Hold down a pair of helicopter fuel tanks with two of these, each about a quarter of the tanks' length from one end. Together the tanks are 658 mm wide, with 40 mm radii along their upper edges, and their top lies 672 mm above the steel pads that the part is screwed to. The pads have M8 threads 358 mm each side of the middle.

Under each screw head goes a stiff plate, 6.35 mm thick and 40 mm wide, that reaches from 333 to 374 mm out. In a hard landing or an upset the full tanks pull upward with 15 kN, shared by both parts. Petrol may drip on them, and the tanks are plastic, so nothing sharp may press into them. That makes 60 a year.

Each part has two legs, so a leg carries 15 / 4 = 3.75 kN. A strip 40 mm wide and 1.52 mm thick then sees 62 MPa, under a third of what stainless 304 yields at. Petrol and damp don't attack it, and it needs no paint that could rub off.

The strip is laser-cut flat and formed into a hat. Its shoulders are rolled to 40 mm, the tanks' own radius, so it lies on the plastic without a hard line. The width spreads the pressure. But the laser leaves the strip's long edges square, and they would press into the tanks. So before forming, both are deburred and rounded to 0.5 mm on the side that faces the plastic.

The feet turn outward and end at 374 mm, flush with the plates. Their bends have a 2 mm inside radius, which brings each leg to within 2.5 mm of its plate. The upward pull therefore has a short lever, 3.2 mm from the middle of the leg's thickness to the plate's edge. That still makes 3.75 kN x 3.2 mm = 12 N m, and the strip yields right through at about 5 N m. So under the full 15 kN the bends open a little, at most until the legs lie against the plates, and the tanks rise by less than 2 mm. The strip then holds in tension, but straps that have opened must be replaced. Each foot has one 9 mm hole for its M8 screw.

CAD program (FreeCAD, mm):

```python
"""Tank strap."""

import math

import FreeCAD as App
import Part
from FreeCAD import Vector

TUBE = 40  # the main frame tubes
CLEAR = {3: 3.4, 4: 4.5, 5: 5.5, 6: 6.6, 8: 9, 10: 11, 12: 13.5, 14: 15.5, 16: 17.5}
BOND = 0.1
FLOOR_Z = 430
PAD = (30, 20)
STRAP_X = 358
TANK_SIZE = (326, 1070, 690)
TANK_R = 40
TANK_GAP = 6
TANK_X = (TANK_SIZE[0] + TANK_GAP) / 2
TANK_FLOOR = (670, 1060, 1.52)
STRAP_W = 40
STRAP_T = 1.52
STRAP_BEND = 2
STRAP_TOE = 16
STRAP_EDGE = 0.5  # round on the long edges that face the tanks
Z = Vector(0, 0, 1)

FLOOR_TOP = FLOOR_Z + TUBE / 2
TANK_Z = FLOOR_TOP + BOND + TANK_FLOOR[2]


def bent_section(points, radii, thick):
    """The face of a bent sheet. points follow one side of it, and the metal lies to their left; radii are inside radii."""
    points, edges, ends = [Vector(x, y, 0) for x, y in points], [], []
    runs = [(b - a).normalize() for a, b in zip(points, points[1:])]
    for offset in (0, thick):
        here = points[0] + Z.cross(runs[0]) * offset
        ends.append([here])
        for corner, a, b, r in zip(points[1:], runs, runs[1:], radii):
            hand = math.copysign(1, a.cross(b).z)
            r += thick * (hand > 0)
            centre = corner - a * (r * math.tan(a.getAngle(b) / 2)) + Z.cross(a) * (r * hand)
            arc = [centre - Z.cross(way) * (r * hand - offset) for way in (a, (a + b).normalize(), b)]
            edges += [Part.LineSegment(here, arc[0]).toShape(), Part.Arc(*arc).toShape()]
            here = arc[2]
        ends[-1].append(points[-1] + Z.cross(runs[-1]) * offset)
        edges.append(Part.LineSegment(here, ends[-1][1]).toShape())
    edges += [Part.LineSegment(p, q).toShape() for p, q in zip(*ends)]
    return Part.Face(Part.Wire(Part.sortEdges(edges)[0]))


def hat(half, high, toe):
    """The inner side of a hat section that stands on y = 0."""
    return [(-toe, 0), (-half, 0), (-half, high), (half, high), (half, 0), (toe, 0)]


STRAP_HIGH = TANK_Z + TANK_SIZE[2] - FLOOR_TOP - PAD[1]
STRAP_LINE = hat(TANK_X + TANK_SIZE[0] / 2, STRAP_HIGH, STRAP_X + STRAP_TOE)
STRAP_RADII = (STRAP_BEND, TANK_R, TANK_R, STRAP_BEND)


def make_strap():
    section = bent_section(STRAP_LINE, STRAP_RADII, STRAP_T)
    strap = section.translated(Vector(0, 0, -STRAP_W / 2)).extrude(Vector(0, 0, STRAP_W))
    for side in (1, -1):
        strap = strap.cut(Part.makeCylinder(CLEAR[8] / 2, STRAP_T, Vector(side * STRAP_X, 0, 0), Vector(0, 1, 0)))
    # Picked under the top; each round runs on through the bends, from toe to toe
    long_edges = [
        e for e in strap.Edges
        if abs(e.CenterOfMass.x) < 0.01 and abs(e.CenterOfMass.y - STRAP_HIGH) < 0.01
    ]
    return strap.makeFillet(STRAP_EDGE, long_edges)


result = make_strap()
Part.show(result)
```
